Fixed root of a hollow painting wrist. Distances run back along the main axis from the wrist's centre.

- Forearm: plastic shell, ending at 172 mm, outside 178 mm, round bore 169 mm.
- Main bearing 150 × 166 × 8, rear face at 72. A collar with an M170 × 1.5 thread, from 85 to 98, pulls its outer ring against this part. The collar is 178 mm outside and reaches back to 145. Its 166 mm bore fits over this part's front end and centres the ring.
- Tail bearing 70 × 86 × 8, rear face at 169.
- Gears on the axis: 115, 97.5 and 77.5 mm across, rear faces at 124, 140 and 156; a 157 mm flange ahead of them.
- Their pinions: 23.8, 32.5 and 42.5 mm across, at radii 66.9, 62.5 and 57.5 mm, angles 139°, −45° and −135°. Journals run in needle cups 21 × 16. Allow a 1 mm washer and 0.7 mm of float behind the teeth.
- Hose sleeve with a shaft seal 38 × 65 × 8 at the rear.
- Earth lead: a ring lug under an M5 screw in the rear face, at radius 51.6 mm, angle 35.5°.
- Zero mark on the outside at 20°, in line with the one on the turning housing.

Peak twist 365 N m. 300 yearly.

Nearly everything here is round one axis, so the part is turned from 6061-T6. Pinion pockets and bores follow, the bores reamed in a jig.

The rear 28 mm are 166 mm across and are glued into the shell with a 1.5 mm line. At the peak twist the glue sees 365 / 0.083 / (π × 166 × 28) = 0.3 MPa. Holes for four 8 mm pins back it up. A 178 mm rim then continues the shell's outside.

The pinions' teeth end at three depths. The web inside steps with them, to 125.7, 141.7 and 157.7 mm, so each front needle cup sits right behind its teeth. The two larger pinions run in pockets 34 and 44 mm across. The needle bores are 20.97 mm, for a light press.

In front, a thin land between 159 and 166 mm diameter bears on the main bearing's outer ring only. Its bore clears the 157 mm flange. The tail bearing has a seat with a ring groove, and a 65 mm bore behind it takes the shaft seal.

CAD program (build123d, mm):

```python
"""Wrist base.

Z runs forward along axis 4, the main axis, from the wrist's centre, so the brief's distances are negative here.
The frames of the robot's other parts only place its earth screws, of which this part takes the last.
"""

import math
from collections import namedtuple
from functools import cache
from build123d import *

def sin(degrees):
    return math.sin(math.radians(degrees))


def cos(degrees):
    return math.cos(math.radians(degrees))


def tan(degrees):
    return math.tan(math.radians(degrees))


A2_Y, A2_Z = -180, 890
ARM_LENGTH = 1250
A4_Z = 275  # above axis 3
A5_Y = -1378  # where axis 5 crosses axis 4
A1_POSE, A2_POSE, A3_POSE = -77, 24, 8
BASE_BACK = -480
FLANGE_T = 20
PANEL_T = 5
SOCKET_Z = 210
TURRET_Z = 482
PLATE_T = 20
PLATE_Z = TURRET_Z + PLATE_T
CARRIER_Y = -61
CARRIER_T = 5
TOP_Z = 466
SKIN_WALL = 4.5
SHELL_PIN = (8, 20, 5.5)
NOSE_PIN_Z = -186
GLUE_LINE = 1.5
PUMP_AT = (50, 44)
PUMP_Y = -865
CHANGER_X = (-22, 28)
CHANGER_Y = (-850, -620)
WRIST_BORE_R = 32.5
COLLAR_R = 89
NOSE_SEAT_R = COLLAR_R - SKIN_WALL - GLUE_LINE
GEAR_ROOM_R = 79.6
BORE_GROOVE = 1.5
BASE_SEAM, COLLAR_Z, WEB_BACK = -172, (-145, -52), -200
A4_BEARING, A4_BEARING_Z = (150, 166, 8), -72
RACE = 3.4  # width of a shoulder that bears on one ring only
TAIL_BEARING = (70, 86, 8)
TAIL_BEARING_Z = -169
SPUR_MODULE = 1.25
Stage = namedtuple("Stage", "gear pinion angle z")  # teeth, the pinion's place round axis 4, the gear's faces
STAGES = {4: Stage(90, 17, 139, (-124, -96)), 5: Stage(76, 24, -45, (-140, -126)), 6: Stage(60, 32, -135, (-156, -142))}
COLLAR_THREAD = (170, 1.5, -98, -85)
NEEDLE_BEARING, THRUST_WASHER = (15, 21, 16), (15, 24, 1)
PRESS = 0.03
LIGHT_PRESS = 0.02
NEEDLE_SEAT = NEEDLE_BEARING[1] - PRESS
PINION_FLOAT = 0.7
WORLD = Location()
BASE = Rot(0, 0, -90 - A1_POSE)  # +x away from the carriage
ARM = Pos(0, A2_Y, A2_Z) * Rot(A2_POSE, 0, 0)
FORE = ARM * Pos(0, 0, ARM_LENGTH) * Rot(A3_POSE, 0, 0)
W4 = FORE * Pos(0, A5_Y, A4_Z) * Rot(90, 0, 0)
FLIP = Rot(0, 180, 0)
SHAFT_SPOTS = {axis: (SPUR_MODULE * (s.gear + s.pinion) / 2 * cos(s.angle), SPUR_MODULE * (s.gear + s.pinion) / 2 * sin(s.angle)) for axis, s in STAGES.items()} | {8: PUMP_AT}
UP, DOWN, LEFT, RIGHT, AHEAD, BEHIND = (0, 0, 1), (0, 0, -1), (1, 0, 0), (-1, 0, 0), (0, -1, 0), (0, 1, 0)
CUT = Mode.SUBTRACT


def middle(span):
    return (span[0] + span[1]) / 2


def polar(radius, count, z=0, start=0):
    return [(radius * cos(start + k * 360 / count), radius * sin(start + k * 360 / count), z) for k in range(count)]


def outline(points):
    """A face from corners (x, y), or (x, y, radius) where they are rounded."""
    face = Face(Wire.make_polygon([p[:2] for p in points]))
    for p in points:
        if len(p) > 2:
            face = face.fillet_2d(p[2], [min(face.vertices(), key=lambda v: math.hypot(v.X - p[0], v.Y - p[1]))])
    return face


def prism(face, span, plane=Plane.XY):
    """The face, drawn on the plane, between two heights over it."""
    return Solid.extrude(plane.offset(span[0]) * face, plane.z_dir * (span[1] - span[0]))


def broken(profile, size=0.5):
    """A lathe profile (r, z) with its outside corners chamfered; a third number gives a corner its own chamfer."""
    area = sum(a[0] * b[1] - b[0] * a[1] for a, b in zip(profile, profile[1:] + profile[:1]))
    points = []
    for before, here, after in zip(profile[-1:] + profile[:-1], profile, profile[1:] + profile[:1]):
        back, on = Vector(before[:2]) - Vector(here[:2]), Vector(after[:2]) - Vector(here[:2])
        square = abs(back.normalized().dot(on.normalized())) < 0.05 and on.cross(back).Z * area > 0
        cut = here[2] if len(here) > 2 else size * (square and here[0] > 0 and min(back.length, on.length) >= 1.9)
        points += [tuple(Vector(here[:2]) + way.normalized() * cut)[:2] for way in (back, on)] if cut else [here[:2]]
    return points


def section(profile, size=0.5):
    """The half section of a turned piece, on the XZ plane."""
    return Plane.XZ * Face(Wire.make_polygon(broken(profile, size)))


def turned(profile, size=0):
    return Solid.revolve(section(profile, size), 360, Axis.Z)


def ring(inner, outer, z0, z1):
    return [(inner, z0), (outer, z0), (outer, z1), (inner, z1)]


PITCHES = {3: 0.5, 4: 0.7, 5: 0.8, 6: 1, 8: 1.25, 10: 1.5, 12: 1.75, 16: 2, 20: 2.5}
TAP_DRILLS = {3: 2.5, 4: 3.3, 5: 4.2, 6: 5, 8: 6.8, 10: 8.5, 12: 10.2, 16: 14, 20: 17.5}
CLEARANCES = {3: 3.4, 4: 4.5, 5: 5.5, 6: 6.6, 8: 9, 10: 11, 12: 13.5, 16: 17.5}
COUNTERBORES = {3: 6.5, 4: 8, 5: 10, 6: 11, 8: 15, 10: 18, 12: 20, 16: 26}
CAP_HEADS = {3: (5.5, 2.5), 4: (7, 3), 5: (8.5, 4), 6: (10, 5), 8: (13, 6), 10: (16, 8), 12: (18, 10), 16: (24, 14)}  # diameter, key
BUTTON_HEADS = {4: (7.6, 2.5), 5: (9.5, 3), 6: (10.5, 4)}
WASHERS = {6: (6.4, 12, 1.6), 12: (13, 24, 2.5), 16: (17, 30, 3)}  # ISO 7089
Hole = namedtuple("Hole", "at along d depth kind tap thread", defaults=(0, 0))  # kind: through, blind, flat or reamed


def hole(at, along, d, depth, kind="through", tap=0, thread=0):
    return Hole(Vector(at), Vector(along).normalized(), d, depth, kind, tap, thread)


def tapped(at, along, size, thread, through=False):
    return hole(at, along, TAP_DRILLS[size], thread if through else thread + 2 * PITCHES[size], "through" if through else "blind", size, thread)


def drill(holes, lead=1.5):
    """Cuts the holes from the piece being built."""
    tools = []
    for h in holes:
        r, end = h.d / 2, h.depth + lead * (h.kind == "through")
        rim = [(h.tap / 2, -lead), (h.tap / 2, end if h.kind == "through" else h.thread), (r, h.thread)] if h.tap else [(r, -lead)]
        rim = rim[:2] if h.tap and h.kind == "through" else [*rim, (r, end)]
        tools.append(Location(Plane(h.at, z_dir=h.along)) * turned([(0, -lead), *rim, (0, end + r * tan(31) * (h.kind in ("blind", "reamed")))]))
    for kind in (True, False):
        if some := [t for t, h in zip(tools, holes) if (h.kind == "flat") == kind]:
            add(some, mode=CUT)


def seen(frame, point, way, own):
    """A point and a direction of one frame, in the coordinates of another."""
    move = own.inverse() * frame
    at = (move * Pos(*point)).position
    return at, ((move * Pos(Vector(point) + Vector(way))).position - at).normalized()


class Screws:
    """Screws of one size. points: where the heads or their washers bear; way: out of the work; grip: from there to the thread; sunk: depth of the counterbore; grade: their class, or their plastic."""

    def __init__(self, frames, way, points, size, length, grip, sunk=0, head="ISO4762", seat=None, washer=False, grade=""):
        self.grade = grade
        self.size, self.length, self.grip, self.sunk, self.head, self.seat = size, length, grip, sunk, head, seat or COUNTERBORES[size]
        frames = frames if isinstance(frames, list) else [frames]
        self.each, self.washer = len(points), WASHERS[size][2] if washer else 0
        self.seats = [seen(frame, point, way, WORLD) for frame in frames for point in points]

    def local(self, own, sets):
        return [seen(WORLD, at, way, own) for k, (at, way) in enumerate(self.seats) if sets is None or k // self.each in sets]

    def clear(self, own=WORLD, sets=None, depth=None):
        seats = self.local(own, sets)
        bores = [hole(at + way * self.sunk, -way, self.seat, self.sunk, "flat") for at, way in seats if self.sunk]
        return [hole(at + way * self.sunk, -way, CLEARANCES[self.size], (depth or self.grip) + self.sunk) for at, way in seats] + bores

    def passing(self, own, start, depth, sets=None, d=None):
        return [hole(at - way * start, -way, d or CLEARANCES[self.size], depth) for at, way in self.local(own, sets)]

    def tapped(self, own=WORLD, sets=None, through=None, deep=None):
        thread = through or deep or math.ceil(self.length - self.washer - self.grip + 2 * PITCHES[self.size])
        return [tapped(at - way * self.grip, -way, self.size, thread, bool(through)) for at, way in self.local(own, sets)]

    def copies(self):
        return [Location(Plane(at + way * self.washer, z_dir=way)) * make_screw(self.head, self.size, self.length) for at, way in self.seats]

    def washers(self):
        return [Location(Plane(at, z_dir=way)) * make_sleeve(*WASHERS[self.size]) for at, way in self.seats]


class Dowels:
    """Dowel pins across a joint face; way points into the piece that slides on."""

    def __init__(self, frames, way, points, d, length, proud):
        self.d, self.length, self.proud = d, length, proud
        self.seats = [seen(frame, point, way, WORLD) for frame in (frames if isinstance(frames, list) else [frames]) for point in points]

    def pressed(self, own=WORLD):
        return [hole(*seen(WORLD, at, -way, own), self.d - 0.02, self.length - self.proud + 2, "reamed") for at, way in self.seats]

    def slipped(self, own=WORLD):
        return [hole(*seen(WORLD, at, way, own), self.d + 0.03, self.proud + 2, "reamed") for at, way in self.seats]

    def passing(self, own, depth, play=0.03):
        """Holes right through a piece of that depth, from its far side."""
        return [hole(*seen(WORLD, at + way * depth, -way, own), round(self.d + play, 2), depth) for at, way in self.seats]

    def copies(self):
        return [Location(Plane(at - way * (self.length - self.proud), z_dir=way)) * make_dowel(self.d, self.length) for at, way in self.seats]


def hexagon(flats, z):
    return prism(outline([p[:2] for p in polar(flats / 2 / cos(30), 6)]), z)


@cache
def make_screw(head, size, length):
    d, key = (CAP_HEADS if head == "ISO4762" else BUTTON_HEADS)[size]
    high, tip = size if head == "ISO4762" else 0.55 * size, min(0.12 * size, 0.6)
    top = [(d / 2, 0.9 * high), (d / 2 - 0.09 * high, high)] if head == "ISO4762" else [(d / 2, 0.15 * high), (0.45 * d, 0.4 * high), (0.62 * key, high)]
    with BuildPart() as screw:
        revolve(section([(0, -length), (size / 2 - tip, -length), (size / 2, tip - length), (size / 2, 0), (d / 2, 0), *top, (0, high)], 0), Axis.Z)
        add(hexagon(key, (0.45 * high, high + 1)), mode=CUT)
    return screw.part


@cache
def make_dowel(d, length):
    with BuildPart() as dowel:
        revolve(section(ring(0, d / 2, 0, length), d / 10), Axis.Z)
    return dowel.part


PLUG_PLATE = BASE * Location(Plane((BASE_BACK - FLANGE_T, 0, SOCKET_Z), x_dir=AHEAD, z_dir=RIGHT))
CARRIER = ARM * Location(Plane((0, CARRIER_Y - CARRIER_T, 0), x_dir=LEFT, z_dir=AHEAD))  # y up the arm, z out of the carrier's face
LUG_H = 3
EARTHS = [PLUG_PLATE * Pos(0, -40, 0) * FLIP, Pos(40, 215, PLATE_Z) * Rot(0, 0, -110), CARRIER * Pos(92, 1034, 0) * Rot(0, 0, 90), FORE * Pos(-126, 100, TOP_Z - PANEL_T) * Rot(180, 0, 0)]
PUMP, PUMP_LENGTH = W4 * Pos(*PUMP_AT, A5_Y - PUMP_Y), 70
EARTHS += [FORE * Location(Plane((middle(CHANGER_X), CHANGER_Y[1], 296), x_dir=RIGHT, z_dir=BEHIND)), PUMP * Pos(0, 4, PUMP_LENGTH), W4 * Pos(42, 30, WEB_BACK) * FLIP]
EARTH_SCREWS = Screws(EARTHS, UP, [(0, 0, LUG_H)], 5, 8, LUG_H)
NOSE_PINS = Dowels([W4 * Rot(0, 0, turn) for turn in range(0, 360, 90)], LEFT, [(NOSE_SEAT_R, 0, NOSE_PIN_Z)], *SHELL_PIN)


def bore_groove(seat, z):
    """Corners of a retaining ring's groove in a bore; it starts at z, and the corners go down."""
    return [(seat, z + BORE_GROOVE, 0), (seat + 1.2, z + BORE_GROOVE), (seat + 1.2, z), (seat, z, 0)]


def thread_start(thread, relief=2.5):
    """Corners of the relief before an outside thread, going up."""
    d, pitch, start, _ = thread
    return [(d / 2 - 0.8 * pitch, start - relief), (d / 2 - 0.8 * pitch, start), (d / 2, start, 0)]


THREAD_R = COLLAR_THREAD[0] / 2
TAIL_SEAT = TAIL_BEARING[1] - LIGHT_PRESS
WEB_FRONT = {axis: stage.z[0] - THRUST_WASHER[2] - PINION_FLOAT for axis, stage in STAGES.items()}  # the web steps down, so each pinion's bearing is right behind its teeth
TAIL_END, WEB_STEPS = TAIL_BEARING_Z + TAIL_BEARING[2], (51, 43.2)
WRIST_BASE = [
    *[(WRIST_BORE_R, WEB_BACK, 2), (NOSE_SEAT_R, WEB_BACK, 1), (NOSE_SEAT_R, BASE_SEAM), (COLLAR_R, BASE_SEAM), (COLLAR_R, COLLAR_Z[0]), (THREAD_R, COLLAR_Z[0])],
    *[(THREAD_R, COLLAR_THREAD[2] - 3, 0), *thread_start(COLLAR_THREAD, 3), (THREAD_R, COLLAR_THREAD[3], 1), (A4_BEARING[1] / 2 - 0.03, COLLAR_THREAD[3])],
    *[(A4_BEARING[1] / 2 - 0.03, A4_BEARING_Z), (GEAR_ROOM_R, A4_BEARING_Z), (GEAR_ROOM_R, WEB_FRONT[4]), (WEB_STEPS[0], WEB_FRONT[4]), (WEB_STEPS[0], WEB_FRONT[5])],
    *[(WEB_STEPS[1], WEB_FRONT[5]), (WEB_STEPS[1], TAIL_END + BORE_GROOVE + 1), *bore_groove(TAIL_SEAT / 2, TAIL_END), (TAIL_SEAT / 2, TAIL_BEARING_Z), (TAIL_SEAT / 2 - RACE, TAIL_BEARING_Z)],
    *[(TAIL_SEAT / 2 - RACE, TAIL_BEARING_Z - 2), (WRIST_BORE_R, TAIL_BEARING_Z - 2, 1)],
]
PINION_POCKETS = [hole((*SHAFT_SPOTS[axis], WEB_FRONT[4]), DOWN, d, WEB_FRONT[4] - WEB_FRONT[axis], "flat") for axis, d in ((5, 34), (6, 44))]
MARK_ANGLE = 20  # the wrist's zero marks
WRIST_BASE_HOLES = [
    *(hole((*SHAFT_SPOTS[axis], WEB_BACK), UP, NEEDLE_SEAT, WEB_FRONT[axis] - WEB_BACK) for axis in STAGES),
    *NOSE_PINS.pressed(W4),
    *EARTH_SCREWS.tapped(W4, [6]),
    hole((COLLAR_R * cos(MARK_ANGLE), COLLAR_R * sin(MARK_ANGLE), middle((BASE_SEAM, COLLAR_Z[0]))), (-cos(MARK_ANGLE), -sin(MARK_ANGLE), 0), 5, 6, "blind"),
]


def one(*solids, less=(), holes=()):
    """A bought part from plain solids."""
    with BuildPart() as part:
        for solid in solids:
            add(solid)
        for solid in less:
            add(solid, mode=CUT)
        drill(holes)
    return part.part


def make_sleeve(d, outer, length):
    return one(turned(ring(d / 2, outer / 2, 0, length), 0.3))


with BuildPart() as base:
    revolve(section(WRIST_BASE), Axis.Z)
    drill(PINION_POCKETS + WRIST_BASE_HOLES)

result = base.part
```
